This upright forms one rear corner of a clinic cabinet's welded steel frame, and the same piece should serve the left and right sides, which makes 24 a year. With heights taken from the frame's underside, it stands on a 25.4 mm square tube, a roof tube that rises forward at 26° butts against its front face with its top side at 380 mm there, and the folded edge of a side panel needs 2.5 mm of room under the roof line; a cross tube that carries a table meets its inner side at 158 mm. The rear wall takes M5 screws on the tube's centre line at 45, 135, 265 and 335 mm and the side panel one at 356 mm, and a load at the table's edge twists the cross tube with up to 47 N·m.

Square tube of 25.4 × 2.4 mm matches the neighbours it is welded to. If one upright took all of the table's twist, 47 N·m / 1,163 mm³, the rounded section less a screw hole in its rear wall, gives only 40 MPa, so size is set by the joints and not by strength.

The piece is sawn square at the foot and at 26° at the top, which keeps it parallel to the roof. It is 340 mm long on the rear face and 352 mm on the front, and its top lies 2.5 mm under the roof line.

A 2.4 mm wall would hold just three turns of an M5 thread, so every screw gets a rivet nut in a 7 mm hole. The rear wall's four holes go through one wall. The side panel's hole goes through both, and so the piece fits either side of the frame. It is powder coated after welding.

The part in FreeCAD (millimetres):

```python
"""Rear tube, laid along x: x is the height over the frame's underside, so the foot is at 25.4. The rear face lies at z = 0, and z points to the rear."""

from math import cos, radians, tan

import FreeCAD as App
import Part
from FreeCAD import Vector

RIVET_NUTS = {4: (6, 3.5, 9.5), 5: (7, 4, 10.5)}  # hole, start of the thread, length


def slope(angle):
    return tan(radians(angle))


REAR_L = 390
TOP_RISE = 26
TUBE, TUBE_WALL, TUBE_R = 25.4, 2.4, 3.4
BEVEL = 20  # along the top edge of both side panels; the frame lies so far under the top skins
PANEL_SCREWS = {"rear": [356]}
REAR_SKIN_SCREWS = (45, 135, 265, 335)
SKIN_R = 2.5

start = TUBE
end = REAR_L - BEVEL / cos(radians(TOP_RISE)) - SKIN_R  # ends under the panel's bend
end_lean = -TOP_RISE
d = RIVET_NUTS[5][0]


def rounded_bar(size, r):
    """Square bar along x, centred in the tube, with its long edges rounded."""
    corner = Vector(start, -size / 2, -TUBE / 2 - size / 2)
    bar = Part.makeBox(end - start + TUBE, size, size, corner)
    return bar.makeFillet(r, [e for e in bar.Edges if e.BoundBox.XLength > TUBE])


part = rounded_bar(TUBE, TUBE_R).cut(rounded_bar(TUBE - 2 * TUBE_WALL, TUBE_R - TUBE_WALL))

# leaning cut at the upper end
waste = Part.Face(Part.makePolygon([
    Vector(end + TUBE * slope(end_lean), -TUBE, TUBE),
    Vector(end - 2 * TUBE * slope(end_lean), -TUBE, -2 * TUBE),
    Vector(end + 2 * TUBE, -TUBE, -2 * TUBE),
    Vector(end + 2 * TUBE, -TUBE, TUBE),
    Vector(end + TUBE * slope(end_lean), -TUBE, TUBE),
])).extrude(Vector(0, 2 * TUBE, 0))
part = part.cut(waste)

through = [
    Part.makeCylinder(d / 2, TUBE, Vector(at, TUBE / 2, -TUBE / 2), Vector(0, -1, 0))
    for at in PANEL_SCREWS["rear"]
]
outer = [
    Part.makeCylinder(d / 2, TUBE / 2, Vector(at, 0, 0), Vector(0, 0, -1))
    for at in REAR_SKIN_SCREWS
]
for hole in through + outer:
    part = part.cut(hole)

result = part.removeSplitter()
Part.show(result)
```
